- Body of a piezo stage. It carries an inner part that must shift ±100 µm in X and Y and turn ±0.5 mrad, without friction.
- Datum: centre of underside, z up. Right side given; repeats every 90°.
- Table: M6 bolts at (±62.5, ±62.5).
- Platform: underside z 24, 140 mm across; light path 66 mm square.
- Lift units, on the moving part: 13 mm wide, x 41.5, floor z 9.5; M3 at (45.5, 27) and (37.5, 31.7), 2 mm dowels at (37, 23.5) and (46, 32.5), M3 spring screw at (41.5, -26), M3 stop screw from below at (41.5, -41.5).
- Stack: 5 × 5 × 45 mm along y from -33, at x 60.5, z 14.5; 54 µm, 950 N. A setting screw backs it, in a 6 mm cross nut at y 21.5.
- Spring: 80 N inward at y -49, from an M8 screw.
- Probes, three sides: 8 × 8 × 3 mm at (63, 44) and (63, 38.5).
- Rear: M10 gland, M4 earth.
- Covers, 1.5 mm sheet: each side 85 × 19 mm, centred at y -17.5, z 14.5, with four M2; bottom 146 mm across, with M2 at (70, -34) and (70, 20).
- Loads: 50 N down, 30 N up, 120 N sideways.
- 200 a year.

The inner part, its guides and four levers stay one piece with the body, so no joint can slip. I mill 7075 plate, lap and anodise it, and wire-cut last, while the block is still stiff for the earlier work. Every wire cut runs straight through in z.

The stack pushes each lever 4.5 mm from its pivot, and the rod pulls the frame 29 mm from it: gain 6.4, or 348 µm before flexure losses. The spring acts at 24 mm and squeezes the stack with 80 × 24 / 4.5 = 427 N. A 120 N knock takes 60 × 6.44 = 386 N of that, so the ceramic stays in compression at mid-travel.

Pivots are 0.6 mm thick and lean 9° towards the line of force. Guide leaves and rod ends are 0.5 mm. Roots get R0.5 where there is room.

Stacks enter from below through pockets; setting screws and springs enter from the sides. A room under the levers takes the wires.

CAD program (CadQuery, mm):

```python
"""Base."""

from math import cos, radians, sqrt, tan
import cadquery as cq

SIDES = [cq.Location((0, 0, 0), (0, 0, 1), 90 * n) for n in range(4)]
REAR = SIDES[1]
SENSED = [SIDES[0], SIDES[2], SIDES[3]]
CORE = {2: 1.6, 3: 2.5, 4: 3.3, 8: 6.8, 10: 9}
CLEAR = {2: 2.4, 3: 3.4, 6: 6.6}
RUN_OUT = 1.5  # drilled beyond a blind thread
REAM_STOCK = 0.15
REAM_RUN_OUT = 0.6
PRESS = -0.01
EDGE = 0.3
HALF, CORNER, BASE_H = 75, 10, 29
APERTURE, APERTURE_R = 66, 4.5
MOUNT_AT, MOUNT_BORE = 62.5, 11  # for ISO 4762 M6, on table holes at 25
MOUNT_SEAT = 10
GAP = 0.5  # round all that moves
STOP_GAP = 0.35  # pressed down, pulled up or twisted, this closes before a flexure is overstrained or a target meets its probe
HEIGHT, PLATFORM_T = 30, 6
PLATFORM_HALF, PLATFORM_CORNER, PLATFORM_PLAY = 70, 27, 0.8
PLATFORM_R = 1.5
PLATFORM_Z = HEIGHT - PLATFORM_T
DECK = PLATFORM_Z - STOP_GAP  # top of the inner frame and its drives
SETTING_AT = (54, 2)
SHEET = 1.5
COVER_PLAY = 0.2
COVER_L, COVER_H, COVER_R = 85, 19, 2
COVER_Y, MID_Z = -17.5, BASE_H / 2
COVER_SCREWS = [(y, z) for y in (-25, 25) for z in (-7, 7)]
COVER_THREAD, COVER_DRILLED = 4.2, 5  # in the sides the drill stops short of the lever's cut
BOTTOM_HALF, BOTTOM_CORNER, BOTTOM_R, BOTTOM_SEAT = 73, 31, 5, 2
BOTTOM_SCREWS = [(70, -34), (70, 20)]
CHANNEL_HALF, CHANNEL_CORNER, CHANNEL_Z = 68, 23.5, 6  # wiring room under the drives
STACK_L = 45
LIFT_STACK_L = 36
CAP_T = 2
LEAD_Y, GROOVE_W, GROOVE_R = 9, 6, 2.8
ZERO_HEAD = 3
CROWN_H = 0.7
TAKE_UP = 0.8
BAR_Y, SEAT_Y = CROWN_H + ZERO_HEAD / 2, CROWN_H + ZERO_HEAD + TAKE_UP  # behind the setting screw's domed end, which bears on the steel cap glued to the stack
LEAF = 0.5
NECK = 3
PIVOT_T = 0.6
SLANT = 9
ROOT_R, WIRE_R = 0.5, 0.15
FRAME, TROUGH_Z = 51, 9.5
STACK_X, STACK_FROM, STACK_SLOT, BLOCK_L = 60.5, -33, 6.5, 3
CROWN_Y = STACK_FROM + STACK_L + CAP_T
PIVOT_X, PIVOT_Y, LEVER_X = 65, -25, 67
ROD_Y, ROD_W, ROD_NECK = -54, 1.5, 6
TIP_Y, LEVER_TAPER = -55, 11
LUG_FROM, LUG_TO = 22, 27
POCKET_W, POCKET_L, POCKET_R, POCKET_Z = 8, 32, 3.2, 18.5  # the stack goes in from below
WINDOW_L, WINDOW_H, THROAT_H = 7, 13, 4.5  # room to swing the bar that turns the setting screw, and for the screw's shank
WINDOW_Y = CROWN_Y + SEAT_Y - WINDOW_L / 2
NUT_D = 6
NUT_END = 3.5
NUT_Y = CROWN_Y + SEAT_Y + NUT_D / 2
RETURN_Y, RETURN_SCREW_L, RETURN_THREAD = -49, 6, 8  # preload spring and its M8 screw
PIN_D, PIN_L, PIN_GAP = 3, 10, 0.2  # pushed sideways, the frame meets a stop pin before a stack goes slack
PIN_AT = (FRAME + PIN_GAP + PIN_D / 2, -5)
LIFT_X = 41.5
LIFT_W = 13
LIFT_IN, LIFT_OUT = LIFT_X - LIFT_W / 2, LIFT_X + LIFT_W / 2
LIFT_FROM = -21
LIFT_PIVOT_Y = LIFT_FROM + LIFT_STACK_L + CAP_T  # pivot of the lift unit, over the end of its own setting screw
PAD_R = 4
POST_SCREWS = [(4, 27), (-4, 31.7)]
DOWEL_D, DOWEL_L, DOWELS, LOCK_Y = 2, 8, [(-4.5, 23.5), (4.5, 32.5)], 24.5
SLOT_W, SLOT_L, SLOT_R = 12, 4.5, 2.1  # in the trough's floor, for the leads of the lift unit's stack and for the bar that turns its setting screw
SLOTS = [(LIFT_X, LEAD_Y), (LIFT_X, LIFT_PIVOT_Y + BAR_Y)]
STOP_HOLE, STOP_BORE, STOP_SEAT = 4.2, 8, 6.3  # the stop screw runs free until the platform is pulled up
LIFT_SPRING_Y = -26
RETURN_D, RETURN_L = 6.1, 12  # 80 N, and 430 N on the stack
RECESS, RECESS_PLAY = 1, 0.1
PROBE_W = 8
PROBE_T = 3
PROBE_HOLE = 4
BAY_X, BAY_W, BAY_R, BAY_TO, BAY_Z, LEDGE_Z = 63, 12.5, 2.1, 45.5, 11.5, 15.2
LEDGE_Y = BAY_TO - PROBE_T
BAY_STEPS = [(23, BAY_TO, 19), (31, BAY_TO, LEDGE_Z), (31, LEDGE_Y, BAY_Z)]  # from, to, floor
PROBES = [(BAY_X, BAY_TO - PROBE_T / 2), (BAY_X, LEDGE_Y - PROBE_W / 2)]
GLAND_Y, EARTH_Y, PORT_Z = 37, 51, 13
EARTH_THREAD = 7
WELL_X, WELL_W, WELL_L = 62.5, 11, 15  # from the gland down to the wiring room
BOND_AT = (54, -10)
SIDE_FACE = cq.Location(cq.Plane(origin=(HALF, 0, 0), xDir=(0, 1, 0), normal=(1, 0, 0)))
COVER_SEAT = cq.Location(cq.Plane(origin=(HALF - SHEET, 0, 0), xDir=(0, 1, 0), normal=(1, 0, 0)))
FLIP = cq.Location((0, 0, 0), (1, 0, 0), 180)


def around(points, z=0, sides=SIDES):
    """Places on the right side, repeated on the others."""
    return [side * cq.Location((x, y, z)) for side in sides for x, y in points]


def on_wall(plane, points, sides=SIDES):
    return [side * plane * cq.Location((y, z, 0)) for side in sides for y, z in points]


def in_trough(points, z=0):
    """Places on a lift lever, repeated on the others."""
    return around([(LIFT_X + x, y) for x, y in points], TROUGH_Z + z)


def from_below(places):
    return [at * FLIP for at in places]


def copies(tool, places):
    """The tool at each of the places."""
    return cq.Workplane().newObject([tool.val().moved(at) for at in places])


def octagon(half, corner, height, radius=0, play=0):
    side = 2 * (half + play)
    body = cq.Workplane().rect(side, side).extrude(height)
    body = body.edges("|Z").chamfer(corner + play * (2 - sqrt(2)))
    return body.edges("|Z").fillet(radius + play) if radius else body


def rounded(length, width, radius, height):
    return cq.Workplane().rect(length, width).extrude(height).edges("|Z").fillet(radius)


def bore(d, depth):
    """A plain hole downward from the origin."""
    return cq.Workplane().circle(d / 2).extrude(-depth)


def drill_point(d):
    return d / 2 / tan(radians(59))


def blind(size, depth, core, drilled):
    """A hole downward from the origin, tapped or reamed in a deeper drilled one."""
    return (
        cq.Workplane("XZ")
        .polyline([(0, 0), (0, -drilled - drill_point(core)), (core / 2, -drilled), (core / 2, -depth),
                   (size / 2, -depth), (size / 2, 0)])
        .close()
        .revolve(360, (0, 0, 0), (0, 1, 0))
    )


def tapped(size, depth, drilled=None):
    return blind(size, depth, CORE[size], drilled or depth + RUN_OUT)


def reamed(size, depth, fit=0):
    return blind(size + fit, depth, size - REAM_STOCK, depth + REAM_RUN_OUT)


def corners(points):
    """Where the arc at each corner of a wire cut starts and ends. Its radius is generous at the flexures' roots, the wire's own elsewhere."""
    for before, at, after in zip(points[-1:] + points, points, points[1:] + points[:1]):
        back, ahead = before - at, after - at
        root = ahead.cross(back).z > 0  # the outline runs counterclockwise
        roomy = min(back.Length, ahead.Length) > ROOT_R + WIRE_R
        run = (ROOT_R if root and roomy else WIRE_R) / tan(back.getAngle(ahead) / 2)
        yield at + back.normalized() * run, at + ahead.normalized() * run


def wire_cut(outline):
    points = [cq.Vector(x, y, 0) for x, y in outline]
    start = (points[-1] + points[0]) * 0.5
    cut = cq.Workplane().moveTo(start.x, start.y)
    for arc_from, arc_to in corners(points):
        cut = cut.lineTo(arc_from.x, arc_from.y).tangentArcPoint(arc_to, relative=False)
    return cut.close().extrude(DECK)


def flexure_cuts():
    """What the wire takes out of the base to free the inner frame, its guides and its four drives."""
    heel, root = PIVOT_Y - NECK / 2, PIVOT_Y + NECK / 2
    guide_in, guide_out = FRAME + GAP, FRAME + GAP + LEAF
    lever_in, arm, throat = guide_out + GAP, STACK_X + STACK_SLOT / 2, STACK_FROM - BLOCK_L - NECK
    lean, pivot = NECK / 2 * tan(radians(SLANT)), PIVOT_T / 2 / cos(radians(SLANT))
    taper_x, taper_y = LEVER_X - LEVER_TAPER, TIP_Y + LEVER_TAPER
    bevel = STOP_GAP * tan(radians(22.5))
    rod_from, rod_to = LUG_TO + ROD_NECK, lever_in - ROD_NECK
    neck_in, neck_out = STACK_X - PIVOT_T / 2, STACK_X + PIVOT_T / 2
    block_in, block_out = arm - STACK_SLOT + GAP, arm - GAP
    slot_end = POCKET_R - POCKET_L / 2
    outer = [
        # along the frame, round the lug and outside the lever, to the pivot
        (-guide_in, -guide_in), (LUG_FROM - STOP_GAP, -guide_in), (LUG_FROM - STOP_GAP, TIP_Y - STOP_GAP),
        (taper_x + bevel, TIP_Y - STOP_GAP), (LEVER_X + STOP_GAP, taper_y - bevel), (LEVER_X + STOP_GAP, root),
        (PIVOT_X + lean + pivot, root), (PIVOT_X - lean + pivot, heel),
        # and back along the lever, the push rod, the lug and the frame
        (LEVER_X, heel), (LEVER_X, taper_y), (taper_x, TIP_Y), (lever_in, TIP_Y),
        (lever_in, ROD_Y - LEAF / 2), (rod_to, ROD_Y - LEAF / 2), (rod_to, ROD_Y - ROD_W / 2),
        (rod_from, ROD_Y - ROD_W / 2), (rod_from, ROD_Y - LEAF / 2), (LUG_TO, ROD_Y - LEAF / 2),
        (LUG_TO, TIP_Y), (LUG_FROM, TIP_Y), (LUG_FROM, -FRAME),
        (-FRAME, -FRAME), (-FRAME, -LUG_TO), (-guide_in, -LUG_TO),
    ]
    inner = [
        # push rod, thin at both ends
        (LUG_TO, -guide_out), (LUG_TO, ROD_Y + LEAF / 2), (rod_from, ROD_Y + LEAF / 2),
        (rod_from, ROD_Y + ROD_W / 2), (rod_to, ROD_Y + ROD_W / 2), (rod_to, ROD_Y + LEAF / 2),
        (lever_in, ROD_Y + LEAF / 2), (lever_in, throat),
        # input neck and input block
        (neck_in, throat), (neck_in, throat + NECK), (block_in, throat + NECK), (block_in, STACK_FROM),
        (block_out, STACK_FROM), (block_out, throat + NECK), (neck_out, throat + NECK), (neck_out, throat),
        # lever's arm and pivot
        (arm, throat), (arm, heel), (PIVOT_X - lean - pivot, heel), (PIVOT_X + lean - pivot, root),
        # stack's slot
        (arm, root), (arm, slot_end), (arm - STACK_SLOT, slot_end), (arm - STACK_SLOT, throat + STOP_GAP),
        # corner guide: two leaves at right angles
        (lever_in, throat + STOP_GAP), (lever_in, -LUG_TO), (guide_out, -LUG_TO), (guide_out, -guide_out),
    ]
    return outer, inner


COVER_HOLES = [(COVER_Y + y, MID_Z + z) for y, z in COVER_SCREWS]
GLAND, EARTH = on_wall(SIDE_FACE, [(GLAND_Y, PORT_Z), (EARTH_Y, PORT_Z)], [REAR])

base = (
    octagon(HALF, CORNER, BASE_H)
    .faces(">Z").edges().chamfer(EDGE)
    .faces(">Z").workplane()
    .rarray(2 * MOUNT_AT, 2 * MOUNT_AT, 2, 2)
    .cboreHole(CLEAR[6], MOUNT_BORE, BASE_H - MOUNT_SEAT)
)
# recess for the platform
base = base.cut(
    octagon(PLATFORM_HALF, PLATFORM_CORNER, BASE_H, PLATFORM_R, PLATFORM_PLAY).translate((0, 0, DECK))
)
base = base.cut(rounded(APERTURE, APERTURE, APERTURE_R, DECK))
base = base.edges(
    cq.selectors.BoxSelector((-FRAME, -FRAME, DECK - EDGE), (FRAME, FRAME, DECK + EDGE))
).chamfer(EDGE)

# Under the platform: trough for the lift levers, sensor bays and reamed pin holes
trough = rounded(2 * (LIFT_OUT + GAP), 2 * (LIFT_OUT + GAP), PAD_R + GAP, DECK - TROUGH_Z).cut(
    rounded(2 * (LIFT_IN - GAP), 2 * (LIFT_IN - GAP), APERTURE_R, DECK - TROUGH_Z)
)
base = base.cut(trough.translate((0, 0, TROUGH_Z)))
for start, end, floor in BAY_STEPS:
    bay = rounded(BAY_W, end - start, BAY_R, DECK - floor)
    base = base.cut(copies(bay, around([(BAY_X, (start + end) / 2)], floor, SENSED)))
base = (
    base
    .cut(copies(reamed(PIN_D, PIN_L + GAP, PRESS), around([PIN_AT], DECK)))
    .cut(copies(reamed(DOWEL_D, DOWEL_L / 2), in_trough(DOWELS)))
    .cut(copies(bore(PIN_D, BASE_H), around([SETTING_AT], BASE_H, SIDES[::2])))
)

# Underside: cover seat, relief under the inner frame, wiring room, stack pockets, cable well and lead ways
wiring_room = octagon(CHANNEL_HALF, CHANNEL_CORNER, CHANNEL_Z, BOTTOM_R).cut(
    cq.Workplane().rect(2 * FRAME + GAP, 2 * FRAME + GAP).extrude(CHANNEL_Z)
)
groove = rounded(FRAME - LIFT_X + GROOVE_W, GROOVE_W, GROOVE_R, CHANNEL_Z)
base = (
    base
    .cut(octagon(BOTTOM_HALF, BOTTOM_CORNER, BOTTOM_SEAT, BOTTOM_R, COVER_PLAY))
    .cut(octagon(CHANNEL_HALF, CHANNEL_CORNER, BOTTOM_SEAT + GAP, BOTTOM_R))
    .cut(wiring_room)
    .cut(copies(groove, around([((LIFT_X + FRAME) / 2, LEAD_Y)])))
    .cut(copies(rounded(POCKET_W, POCKET_L, POCKET_R, POCKET_Z), around([(STACK_X, 0)])))
    .cut(copies(rounded(WELL_W, WELL_L, POCKET_R, POCKET_Z), around([(WELL_X, GLAND_Y)], sides=[REAR])))
    .cut(copies(rounded(SLOT_W, SLOT_L, SLOT_R, TROUGH_Z), around(SLOTS)))
    .cut(copies(bore(PROBE_HOLE, LEDGE_Z + GAP), from_below(around(PROBES, sides=SENSED))))
    .cut(copies(bore(3, TROUGH_Z), in_trough([*POST_SCREWS, (0, LIFT_SPRING_Y)])))  # M3
    .cut(copies(bore(CLEAR[3], TROUGH_Z), in_trough([(0, LOCK_Y)])))
    .cut(copies(bore(STOP_HOLE, BASE_H), from_below(around([(LIFT_X, -LIFT_X)]))))
    .cut(copies(bore(STOP_BORE, STOP_SEAT), from_below(around([(LIFT_X, -LIFT_X)]))))
    .cut(copies(tapped(2, COVER_THREAD),
                from_below(around(BOTTOM_SCREWS, BOTTOM_SEAT) + around([BOND_AT], CHANNEL_Z, [REAR]))))
)

# Sides: cover seat, and behind it the setting screw's window, the seat of its nut and the spring's bore
cover = rounded(COVER_L + 2 * COVER_PLAY, COVER_H + 2 * COVER_PLAY, COVER_R + COVER_PLAY, SHEET)
window = rounded(WINDOW_L, WINDOW_H, POCKET_R, STACK_X - POCKET_W / 2 - HALF)
throat = rounded(WINDOW_L, THROAT_H, SLOT_R, STACK_X - NUT_END - HALF)
nut_seat = bore(NUT_D, HALF - STACK_X + NUT_END).union(throat.translate((-WINDOW_L / 2, 0, 0)))
spring_bore = (
    bore(CORE[8], RETURN_SCREW_L + RETURN_L - RECESS)
    .union(bore(8, RETURN_THREAD))
    .union(bore(RETURN_D + RECESS_PLAY, RETURN_SCREW_L + RETURN_L))
)
base = (
    base
    .cut(copies(cover, on_wall(COVER_SEAT, [(COVER_Y, MID_Z)])))
    .cut(copies(window, on_wall(SIDE_FACE, [(WINDOW_Y, MID_Z)])))
    .cut(copies(nut_seat, on_wall(SIDE_FACE, [(NUT_Y, MID_Z)])))
    .cut(copies(spring_bore, on_wall(COVER_SEAT, [(RETURN_Y, MID_Z)])))
    .cut(copies(tapped(2, COVER_THREAD, COVER_DRILLED), on_wall(COVER_SEAT, COVER_HOLES)))
    .cut(copies(bore(10, HALF - WELL_X), [GLAND]))  # M10 x 1 for the gland
    .cut(copies(tapped(4, EARTH_THREAD), [EARTH]))
)

for outline in flexure_cuts():
    base = base.cut(copies(wire_cut(outline), SIDES))

result = base
```
